- A guide ring that keeps a toothed belt from running off the side of its pulley. Each linear axis has two such pulleys with a ring at both ends: 2,000 rings a year.
- Pulley: 37.1 mm outside diameter, toothed face 27 mm wide. At each end a 31 mm spigot of aluminium stands out 2.1 mm.
- Belt: 25 mm wide. Its back runs at 40.5 mm diameter.
- Room: the tightest place leaves 23 mm from the axis. At one pulley a fixed cheek stands 3.5 mm beyond the end of the teeth.
- Load: only the belt's sideways drift, at up to 1,000 rpm in both directions. The belt's edge must not be scraped or climb over.
- Dry running in some paper dust; never removed.

The belt only leans on this ring, so a thin one will do. I turn it from 6061 tube, which already has the hole, and part it off; then it is tumbled and anodised.

The rim is 43 mm across. It stands 1.3 mm above the belt's back, so the belt cannot climb over, and stays 1.5 mm inside the 23 mm limit.

The inner face is flat out to the pulley's own diameter, where it seats against the ends of the teeth. From there it falls away at 10 degrees, so a drifting belt is led back in and does not meet a sharp edge.

At 1.5 mm thick, the ring leaves 0.6 mm of the spigot standing out, enough to stake over it. That needs no screws, and the joint stays clear of the cheek. The taper still leaves about 1 mm at the rim.

The bore is 31.1 mm, 0.1 mm over the spigot, so the ring drops on by hand before staking.

The model, in CadQuery:

```python
"""Main flange."""

import math
import cadquery as cq

TOOTH = 5
CORD = 0.57
MAIN_TEETH = 24
MAIN_FLANGE = (31, 43)
FLANGE_T = 1.5
FLANGE_PLAY = 0.1
FLARE = 10  # every flange leads the belt in at this angle


def tip_radius(teeth):
    return teeth * TOOTH / (2 * math.pi) - CORD


def flare(teeth, d):
    """How far a flange of this diameter falls away from the belt at its rim."""
    return (d / 2 - tip_radius(teeth)) * math.tan(math.radians(FLARE))


teeth = MAIN_TEETH
bore = MAIN_FLANGE[0] + FLANGE_PLAY
d = MAIN_FLANGE[1]
start = 0
end = FLANGE_T

result = (
    cq.Workplane("XZ")
    .polyline([
        (bore / 2, start),
        (tip_radius(teeth), start),
        (d / 2, start + flare(teeth, d)),
        (d / 2, end),
        (bore / 2, end),
    ])
    .close()
    .revolve(360, (0, 0, 0), (0, 1, 0))
)
```
